The front flange of a small servo motor joins it to the machine and carries the front bearing. Measured rearward from the mounting face, the machine offers a 30 H7 bore and two M4 threads on a 46 mm circle, on one diagonal of a 40 mm square. A 9 mm shaft passes through a 9 × 16 × 3 mm lip seal that starts at -1.7 mm. The 10 × 22 × 6 mm bearing lies from 2.5 to 8.5 mm and must slide; a wave washer works in the 1.2 mm in front of it. The frame, bored 35 mm, begins at 5 mm; its mouth is 36.2 mm wide for the first 1.1 mm and holds an O-ring of 0.8 mm cord. Two M3 tie screws at (-16.5, 16.5) and (16.5, -16.5) end at 1 mm. Resin begins at 7.9 mm, or 8.9 mm inside a 26.8 mm circle. The bearing loads the flange with 128 N sideways. The joint must be watertight; 50,000 are needed a year.

At 50,000 a year a die casting in A380 gives the square, boss and coring in one shot. Pilot, spigot and bores are then turned, since they must be concentric.

- The plate is 5 mm thick, so the tie screws engage 4 mm of thread.
- The pilot is 29.99 mm across and 2.5 mm high. A 34.98 mm spigot centres the frame and ends at 7.5 mm, clear of the resin. It squeezes the O-ring in the frame's mouth to (36.2 - 34.98) / 2 = 0.61 mm, which seals the joint.
- The bores step from 22 mm for the bearing to 16 mm for the seal and 12 mm for the shaft. The last step leaves a 0.8 mm lip that stops the seal, which therefore goes in from behind.
- The bearing's boss is 26 mm across, a wall of 2 mm. Its load is only 128 / (22 × 6) = 1 MPa.
- A ring groove between boss and spigot avoids a thick lump that would cast porous. Its sides have 4° of draft, the square's edges 1.5°.

The part in build123d (millimetres):

```python
"""Flange. z = 0 is the mounting face and z runs rearward; sizes named ..._Y are places along z."""

from math import cos, radians, sin, tan
from build123d import *

SIDE = 40
FRAME_Y = 5
TIE_XY = 16.5  # tie screws, on the diagonal that has no mounting holes
TIE_D = 3
LEAD_IN = 0.3
PILOT_PLAY = 0.02  # comes off the diameter of the frame's spigot
FLANGE_R, FLANGE_DRAFT = 2, 1.5
PILOT_D, PILOT_H = 29.99, 2.5
MOUNT_PCD, MOUNT_D, MOUNT_CSK = 46, 4.5, 5.2
TIE_CSK = 3.4
SHAFT_HOLE_D = 12
SEAL_D = 16
SEAL_W = 3
SEAL_Y = -1.7
FRONT_BEARING, FRONT_BEARING_Y = (10, 22, 6), 2.5  # 6900: bore, outside, width
FRONT_SPIGOT_D, SPIGOT_H = 35, 2.5
FRONT_BOSS_D, CORING_D, CORING_Y, CORING_DRAFT = 26, 31.5, 1.5, 4
TIES = [(-TIE_XY, TIE_XY), (TIE_XY, -TIE_XY)]
LOW = (Align.CENTER, Align.CENTER, Align.MIN)


def polar(radius, angle):
    return radius * cos(radians(angle)), radius * sin(radians(angle))


def slope(angle):
    return tan(radians(angle))


def half_section(points):
    """Radius and z of a round piece."""
    with BuildSketch(Plane.XZ) as section:
        Polygon(*points, align=None)
    return section.sketch


def rounded(corners, plane=Plane.XY):
    """An outline through corners (x, y, radius)."""
    with BuildSketch(plane) as outline:
        Polygon(*[c[:2] for c in corners], align=None)
        for radius in sorted({c[2] for c in corners} - {0}):
            spots = [Vector(*c[:2]) for c in corners if c[2] == radius]
            fillet([v for v in outline.vertices() if any((Vector(v) - s).length < 1e-4 for s in spots)], radius)
    return outline.sketch


def slab(size, radius, plane=Plane.XY, at=(0, 0)):
    with BuildSketch(plane) as outline:
        with Locations(at):
            RectangleRounded(*size[:2], radius)
    return outline.sketch


MOUNTS = [polar(MOUNT_PCD / 2, 45), polar(MOUNT_PCD / 2, 225)]
FRONT_BOSS_Y = FRONT_BEARING_Y + FRONT_BEARING[2]
WASHER_Y = SEAL_Y + SEAL_W


def flange_bore():
    c, hole, seal, bearing = LEAD_IN, SHAFT_HOLE_D / 2, SEAL_D / 2, FRONT_BEARING[1] / 2
    return [(bearing + c, FRONT_BOSS_Y), (bearing, FRONT_BOSS_Y - c), (bearing, WASHER_Y), (seal + c, WASHER_Y), (seal, WASHER_Y - c),
            (seal, SEAL_Y), (hole, SEAL_Y), (hole, -PILOT_H)]


def flange_coring():
    """Ring groove between the bearing boss and the spigot."""
    lean = (FRONT_BOSS_Y - CORING_Y) * slope(CORING_DRAFT)
    return [(FRONT_BOSS_D / 2, FRONT_BOSS_Y, 0), (FRONT_BOSS_D / 2 + lean, CORING_Y, 0.8), (CORING_D / 2 - lean, CORING_Y, 0.8), (CORING_D / 2, FRONT_BOSS_Y, 0)]


c, spigot, top = LEAD_IN, (FRONT_SPIGOT_D - PILOT_PLAY) / 2, FRAME_Y + SPIGOT_H
with BuildPart() as flange:
    extrude(slab((SIDE, SIDE), FLANGE_R, Plane.XY.offset(FRAME_Y)), -FRAME_Y, taper=FLANGE_DRAFT)
    chamfer(flange.edges().group_by(Axis.Z)[0], c)
    revolve(half_section([(0, -PILOT_H), (PILOT_D / 2 - c, -PILOT_H), (PILOT_D / 2, c - PILOT_H), (PILOT_D / 2, FRAME_Y), (spigot, FRAME_Y),
                          (spigot, top - c), (spigot - c, top), (FRONT_BOSS_D / 2 + 1, top), (FRONT_BOSS_D / 2 + 1, FRONT_BOSS_Y), (0, FRONT_BOSS_Y)]), Axis.Z)
    revolve(rounded(flange_coring(), Plane.XZ), Axis.Z, mode=Mode.SUBTRACT)
    revolve(half_section([(0, FRONT_BOSS_Y), *flange_bore(), (0, -PILOT_H)]), Axis.Z, mode=Mode.SUBTRACT)
    for spots, d, mouth in ((MOUNTS, MOUNT_D, MOUNT_CSK), (TIES, TIE_D, TIE_CSK)):
        with Locations(*spots):
            Cylinder(d / 2, FRAME_Y, align=LOW, mode=Mode.SUBTRACT)
            Cone(mouth / 2, d / 2, (mouth - d) / 2, align=LOW, mode=Mode.SUBTRACT)

result = flange.part
```
